Left-handed duct for a flooded thruster on an underwater drone; it guides the water and holds the motor. Datum: centre of the inlet grille's face, z outward along the axis, y upward, in mm.

- Grille ends at z -6.5, bore 62.4.
- Propeller: 59 across, z -25.5 to -9.5.
- Motor: 28 across, foot at z -55, M3 threads at (±9.5, 0) and (0, ±8), screwed from behind. Its rear thrust washer, 9 across, runs in water and must not start in trapped air.
- The motor's 4 mm lead leaves toward +y at z -52.3; its plug is 15 across.
- Mounting plate: face at x -34.1, M3 bolts at (y, z) = (38.6, -44.7) and (47.7, -38.6); top edge along 0.829y + 0.559z = 24.
- A twin duct crosses beyond the plate, with its axis 72 away: stay on this side of x -36.
- The outlet ends at the pod's curved skin, nowhere beyond z -124.
- No 12 mm finger may reach the propeller from the outlet.
- 35 N thrust, 0.28 N m. 4,000 a year.

Thrust acts 34 mm from the mounting plate, so 35 N twists the joint with 1.2 N m. The lug is therefore a box: fin, foot and shelf close against the duct's wall, and a gusset shuts the end. A small ledge rests on the plate's top edge.

Glass-filled polypropylene suits the bore, since it takes up almost no water and keeps its size. The outside parts at z -31, where the bore is 61.2 mm. The bore narrows steadily from inlet to outlet, so its core draws out at the inlet. That leaves a little over 1 mm at the propeller's tips.

Three vanes carry a 28 mm hub with a 3 mm floor for the motor. The hub is hollow behind, so a driver reaches the screws. An 8 x 8 mm notch in its top lets the air out, and the washer starts wet.

A 16 mm side window passes the lead's 15 mm plug, so a motor can be changed whole. At the outlet, two thin rings with spokes follow the pod's skin and leave gaps under 6 mm.

The part in build123d (millimetres):

```python
"""Duct left."""

import math
from functools import cache
from build123d import *

UP = (0, 0, 1)
DOWN = (0, 0, -1)
AFT = (1, 0, 0)
SIDES = (-1, 1)
DRAFT = 0.7
POD_ELLIPSE, POD_CROWN, POD_KEEL = (96, 57), 36, -66
POD_SPLIT = -33  # a seam round the girth lets both halves leave their moulds
POD_GIRTH = (101, 99, 99, 94, 100, 103)
POD_SHOULDER, POD_DECK = (99, 79, 72, 68, 81, 100), (60, 43, 36, 52, 84, 93)
POD_BILGE, POD_BOTTOM = (65, 71, 58, 61, 74, 62), (94, 96, 64, 46, 48, 69)
INLET, DUCT_TOE, DUCT_RISE = (67, 16, 0), 45, 34
GRILLE_RIM = 1.5
DUCT_START = 7.5
DUCT_PARTING = 31
DUCT_END = 124
DUCT_D = 65.8
DUCT_BORE = 61.2
HUB_D, HUB_START, HUB_FLOOR, VANES, GUARD_DEPTH = 28, 55, 3, 3, 5
HUB_VENT = (8, 8, 11.2)  # a notch in the hub's top lets its air out, so that the thrust washer starts wet: width, depth, and its floor from the axis
GUARD_RINGS = (19.3, 25)
FIN_END, FIN_FOOT, FIN_SHELF, FIN_TOP, FIN_WALL, FIN_RIB, FIN_LEDGE, FIN_BOLTS = 52, 18, 34, 53, 3.5, 2.6, 1.2, (7, 18)
BLADE_T = 4  # the bracket's blade between the two fins
FIN_FACE = (INLET[0] - INLET[1]) * math.sin(math.radians(DUCT_TOE)) - BLADE_T / 2
MOTOR_BOLTS = (19, 16)
BUSH_FLANGE = (9.5, 0.75)
LEAD_WINDOW = 16
LEAD_WINDOW_Z = 7.3
BLADE_TOP = 24


def slope(degrees):
    return math.tan(math.radians(degrees))


def peg(at, d, length, way=UP, draft=DRAFT):
    """A round core pin or boss: d across at its start, and wider along its way by the draft."""
    plane = Plane(at, z_dir=way)
    return Solid.make_cone(d / 2, d / 2 + length * slope(draft), length, plane) if draft else Solid.make_cylinder(d / 2, length, plane)


def bar(plane, width, height, length, radius=0, draft=DRAFT):
    """A rib, pad or slot: width by height on the plane, and wider along its normal by the draft."""
    ends = []
    for run in (0, length):
        more = run * slope(draft)
        face = Face.make_rect(width + 2 * more, height + 2 * more)
        face = face.fillet_2d(radius + more, face.vertices()) if radius else face
        ends.append(plane.offset(run) * face.outer_wire())
    return Solid.make_loft(ends, ruled=True)


def facing(at, way, across=AFT):
    return Plane(at, x_dir=across, z_dir=way)


def slab(low, high):
    return Solid.make_box(*(b - a for a, b in zip(low, high)), Plane(low))


def above(z):
    return slab((-300, -200, z), (300, 200, 200))


def duct_plane(which=1, right=True):
    """A grille's face on its pod, z out of the inlet and y upward. which: 1 the outer duct, -1 the inner."""
    toe, rise, hand = math.radians(DUCT_TOE), math.radians(DUCT_RISE), 1 if right else -1
    out = Vector(which * math.cos(toe) * math.cos(rise), which * hand * math.sin(toe) * math.cos(rise), math.sin(rise))
    return Plane((which * INLET[0], which * hand * INLET[1], INLET[2]), x_dir=Vector(UP).cross(out), z_dir=out)


def round_pod(row, angle):
    """A row's value in any direction, as a share of one."""
    return sum(v * (1 + 2 * math.cos(2 * a) + 2 * math.cos(4 * a) + math.cos(6 * a)) for k, v in enumerate(row) for a in [angle - k * math.pi / 6]) / 600


def pod_ring(t, top, under=0):
    """A level outline of the pod's upper or lower half; t runs from 0 at the girth to 1 at crown or keel."""
    height = (POD_CROWN if top else POD_KEEL) - POD_SPLIT
    near, far = (POD_SHOULDER, POD_DECK) if top else (POD_BILGE, POD_BOTTOM)
    share = [math.comb(4, k) * t ** k * (1 - t) ** (4 - k) for k in range(5)]
    z = POD_SPLIT + (height - math.copysign(under, height)) * (0.35 * share[1] + 0.75 * share[2] + share[3] + share[4])
    points = []
    for k in range(36):
        a = math.radians(10 * k + 20)
        r = round_pod(POD_GIRTH, a) * (share[0] + share[1] * (1 - abs(height) / 3000)) + share[2] * round_pod(near, a) + share[3] * round_pod(far, a)
        points.append(Vector((POD_ELLIPSE[0] - under) * r * math.cos(a), (POD_ELLIPSE[1] - under) * r * math.sin(a), z))
    return Wire([Edge.make_spline(points, periodic=True, parameters=list(range(37)))])


@cache
def pod_skin(top, under=0):
    """Half a pod's body, so far under the outside; the upper half has a flat for each grille."""
    skin = Solid.make_loft([pod_ring(0.97 * k / 12, top, under) for k in range(13)])
    if top:
        skin = skin.cut(*(peg(face.from_local_coords((0, 0, -GRILLE_RIM - under)), 110, 30, face.z_dir, 0) for face in map(duct_plane, SIDES))).solid()
    return skin


def duct_cone(more=0):
    """The outside of a duct from its parting to the outlet, in its own frame."""
    return peg((0, 0, -DUCT_PARTING), DUCT_D + 2 * more, DUCT_END - DUCT_PARTING, DOWN, -DRAFT)


@cache
def pod_round_duct():
    """The pod's body as a duct sees it."""
    return duct_plane().location.inverse() * pod_skin(True).fuse(pod_skin(False))


def fin_bolts():
    """Height and depth on a duct's fin of the two bolts, which stand on the pod's upright axis."""
    return [tuple(duct_plane().to_local_coords(Vector(0, 0, z)))[1:] for z in FIN_BOLTS]


def duct_fin():
    """The lug that is bolted to the bracket. Its foot and a shelf under the bolts make a box with the duct's wall, and a gusset shuts the box."""
    inner, outer, top = FIN_FACE - FIN_WALL, FIN_FACE + FIN_LEDGE, DUCT_D / 2 - 1
    with BuildPart() as fin:
        with BuildSketch(Plane.XY.offset(-DUCT_PARTING)):
            Polygon((25.5, FIN_FOOT), (outer, FIN_FOOT), (outer, FIN_TOP), (inner, FIN_TOP), (inner, FIN_SHELF), (11.5, 29.5), (16, 27.5),
                    (inner, FIN_SHELF - FIN_RIB), (inner, FIN_FOOT + FIN_RIB), (23.5, FIN_FOOT + FIN_RIB), align=None)
        extrude(amount=DUCT_PARTING - FIN_END, taper=0.5)
        with BuildSketch(Plane.XY.offset(-DUCT_PARTING)):
            Polygon((23, FIN_FOOT + 1.5), (inner + 1, FIN_FOOT + 1.5), (inner + 1, FIN_TOP - 1), (inner - 3, FIN_TOP - 1), (0, top), (12, 28), align=None)
        extrude(amount=-FIN_RIB)
    return fin.part


def hub_vent():
    width, depth, floor = HUB_VENT
    return bar(facing((0, floor + width / 2, -HUB_START), DOWN), width, width, depth, 1, -3)


@cache
def duct_outside():
    with BuildPart() as outside:
        add(duct_cone() & pod_round_duct())
        add(peg((0, 0, -DUCT_PARTING), DUCT_D, DUCT_PARTING - DUCT_START, UP, -DRAFT))
        add(duct_fin())
    return outside.part


@cache
def duct_passage():
    """The water's way through a duct: the bore less motor hub, vanes and the outlet guard, which follows the pod's skin."""
    run = DUCT_END + 2 - HUB_START
    hub = facing((0, 0, -HUB_START), DOWN)
    rings = [peg(hub.origin, 2 * r + 1, run, DOWN) - peg(hub.origin, 2 * r - 1, run, DOWN, -DRAFT) for r in GUARD_RINGS]
    spokes = [bar(facing((0, 23, -HUB_START), DOWN), 1.1, 20, run).rotate(Axis.Z, 360 * k / VANES) for k in range(VANES)]
    with BuildPart() as passage:
        add(peg((0, 0, -DUCT_PARTING), DUCT_BORE, DUCT_END + 1 - DUCT_PARTING, DOWN, -DRAFT))
        add(peg((0, 0, -DUCT_PARTING), DUCT_BORE, DUCT_PARTING, UP, 0.8))
        add(peg(hub.origin, HUB_D, run, DOWN), mode=Mode.SUBTRACT)
        add([bar(facing((0, -23, -HUB_START), DOWN), 1.6, 20, run).rotate(Axis.Z, 360 * k / VANES) for k in range(VANES)], mode=Mode.SUBTRACT)
        add(rings[0].fuse(*rings[1:], *spokes) - pod_round_duct().translate((0, 0, GUARD_DEPTH)), mode=Mode.SUBTRACT)
        add(hub_vent())
    return passage.part


def motor_bolts():
    """The standard M3 cross, 16 x 19, of a 22 mm stator's foot."""
    across, along = MOTOR_BOLTS
    return [point for side in SIDES for point in ((side * across / 2, 0), (0, side * along / 2))]


def hub_hollow():
    """The back of the motor hub, open to the outlet, with the holes through its floor."""
    floor = -HUB_START - HUB_FLOOR
    holes = [peg((x, y, -HUB_START), 3.3, HUB_FLOOR + 1, DOWN, 0) for x, y in motor_bolts()]
    return peg((0, 0, floor), HUB_D - 3, DUCT_END - HUB_START, DOWN).fuse(peg((0, 0, -HUB_START), BUSH_FLANGE[0] + 0.3, HUB_FLOOR + 1, DOWN, 0), *holes)


def duct_slides():
    """The fin's flat with its bolt holes, under the ledge that rests on the bracket's blade, and the window for the motor's lead."""
    flat = slab((FIN_FACE, FIN_FOOT - 1, -FIN_END - 1), (70, FIN_TOP + 1, -DUCT_PARTING))
    flat -= slab((FIN_FACE, 0, -FIN_END), (FIN_FACE + FIN_LEDGE, FIN_TOP + 1, 0)) & duct_plane().location.inverse() * above(BLADE_TOP + 0.05)
    return {"+X": flat.fuse(*(peg((FIN_FACE - 4, y, z), 3.3, 6, AFT, 0) for y, z in fin_bolts())), "+Y": peg((0, 28.5, LEAD_WINDOW_Z - HUB_START), LEAD_WINDOW, 45, (0, 1, 0), 0)}


@cache
def make_duct():
    with BuildPart() as duct:
        add(duct_outside())
        add(duct_passage(), mode=Mode.SUBTRACT)
        add(hub_hollow(), mode=Mode.SUBTRACT)
        add(list(duct_slides().values()), mode=Mode.SUBTRACT)
    return duct.part


with BuildPart() as duct:
    add(make_duct())
    mirror(about=Plane.YZ, mode=Mode.REPLACE)

result = duct.part
```
